The scrubbing surface of a pool robot turns at 36 rpm between its front wheels. It should loosen algae and dirt without scratching liners or tiles. 40,000 a year.

It goes round a core on the front axle. Take the axle and the robot's middle as datum. The core is 53 mm across at its ends and 51.3 in the middle, between flanges 179 mm apart. One slot runs along the core for 81 mm either way, 7.8 mm wide in the middle and 6.3 at its ends. The core's wall is 1.8 to 3.5 mm thick. It is closed apart from the slot, but each end of the core has six 5 mm holes. The core is already on its axle when this part is fitted, so it can't be slid on from the end.

The floor is 51.5 mm below the axle. The chassis leaves a radius of 54 mm free. The tracks move at 0.173 m/s. Water trapped inside should drain.

A soft TPE mat with blades bends over tile joints and spares liners. It is moulded already curled, with a slit along one side, so it opens and wraps round the mounted core. Both edges carry tabs that button into the core's slot, and heels of 1.3 mm catch under its wall.

The blades reach a radius of 52 mm, slightly more once the mat is stretched on, so they press on the floor by a little over 0.5 mm. At 36 rpm their tips run at about 0.196 m/s, faster than the tracks, so they rub and don't just roll.

Sixteen rows taper from 2.6 mm at the root to 1.4 at the tip. Rows of four blades alternate with rows of seven, and their gaps never line up, so no strip is missed. Forty 3 mm holes let out water that gets between mat and core. They end at the core's closed wall, so water inside the core drains through the 1.8 mm slit between the tabs and through the holes in the core's ends. The mould has two mandrels that meet half way, and four slides.

CAD program (FreeCAD, mm):

```python
"""Brush."""

import math
import FreeCAD as App
import Part
from FreeCAD import Vector

LEAST = 0.0095
FAR = 400  # reach of a tool that cuts right through
BRUSH_L, BRUSH_R, SLEEVE_R, CORE_R = 178, 52, 28.7, 26.5  # its blades reach 0.7 mm past the stretched tracks and run 12 % faster, so they bend and rub on the floor
BLADE_ROWS, BLADE_ROOT, BLADE_TIP, BLADE_PITCH = 16, 2.6, 1.4, 26
WIDE_GAPS, NARROW_GAPS = [2 * k * BLADE_PITCH for k in (-1, 0, 1)], [(k - 2.5) * BLADE_PITCH for k in range(6)]
STRETCH = 0.15
SLIT, SLOT_W, TAB_HALF, HEEL = 1.8, 7.8, 80, 1.3  # both edges of the mat button into one slot of the core


def outline(points):
    """A closed wire through points."""
    return Part.makePolygon(points + points[:1])


def polar(r, angle, z=0):
    return Vector(r * math.cos(math.radians(angle)), r * math.sin(math.radians(angle)), z)


def core_r(z):
    """The brush core's radius, which tapers toward the middle."""
    return CORE_R - (BRUSH_L / 2 - abs(z)) * LEAST


def blade_row(gaps, root_gap):
    """One row of blades on the x axis, parted at gaps."""
    end, r0 = BRUSH_L / 2, SLEEVE_R - 1
    comb = [(r0, -end), (BRUSH_R, -end)]
    for z in gaps:
        comb += [(BRUSH_R, z - 3.6), (r0 + 0.5, z - root_gap / 2), (r0 + 0.5, z + root_gap / 2), (BRUSH_R, z + 3.6)]
    comb += [(BRUSH_R, end), (r0, end)]
    side = Part.Face(outline([Vector(r, -2, z) for r, z in comb])).extrude(Vector(0, 4, 0))
    taper = [(r0, -BLADE_ROOT / 2), (BRUSH_R, -BLADE_TIP / 2), (BRUSH_R, BLADE_TIP / 2), (r0, BLADE_ROOT / 2)]
    return side.common(Part.Face(outline([Vector(x, y, -end) for x, y in taper])).extrude(Vector(0, 0, BRUSH_L)))


def tab_section(z):
    """A tab with the heel that catches under the core's wall."""
    back, under = SLOT_W / 2 - abs(z) * LEAST - 0.05, core_r(0) - 3.3
    corners = [(-CORE_R - 0.5, SLIT / 2), (-CORE_R - 0.5, back), (-under, back), (-under, back + HEEL), (0.5 - under, back + HEEL), (2 - under, back - 0.5), (2 - under, SLIT / 2)]
    return outline([Vector(x, y, z) for x, y in corners])


def brush_holes():
    """Drain holes between every second pair of rows; each lies along the draw of its quarter of the mould."""
    holes = []
    for k in range(1, BLADE_ROWS, 2):
        angle = 360 * k / BLADE_ROWS
        draw = polar(1, 90 * round(angle / 90))
        for z in (NARROW_GAPS if k % 4 == 3 else [j * BLADE_PITCH for j in (-2, -1, 1, 2)]):
            holes.append(Part.makeCylinder(1.5, 6, polar(CORE_R, angle, z) - draw * 2, draw))
    return holes


end, step = BRUSH_L / 2, 360 / BLADE_ROWS
rows = blade_row(WIDE_GAPS, 5), blade_row(NARROW_GAPS, 3)
tab = Part.makeLoft([tab_section(z) for z in (-TAB_HALF, 0, TAB_HALF)], True, True)

# the section is drawn at -x, so that the slit takes away the seam
section = [(core_r(end) - STRETCH, -end), (SLEEVE_R, -end), (SLEEVE_R, end), (core_r(end) - STRETCH, end), (core_r(0) - STRETCH, 0)]
brush = Part.Face(outline([Vector(-r, 0, z) for r, z in section])).revolve(Vector(0, 0, 0), Vector(0, 0, 1), 360)
brush = brush.multiFuse([rows[k % 2].rotated(Vector(0, 0, 0), Vector(0, 0, 1), (k + 0.5) * step) for k in range(BLADE_ROWS)])
brush = brush.cut(Part.makeBox(FAR, SLIT, 2 * FAR, Vector(-FAR, -SLIT / 2, -FAR)))
brush = brush.multiFuse([tab, tab.mirror(Vector(0, 0, 0), Vector(0, 1, 0))])
brush = brush.cut(brush_holes())

result = brush.removeSplitter()
Part.show(result)
```
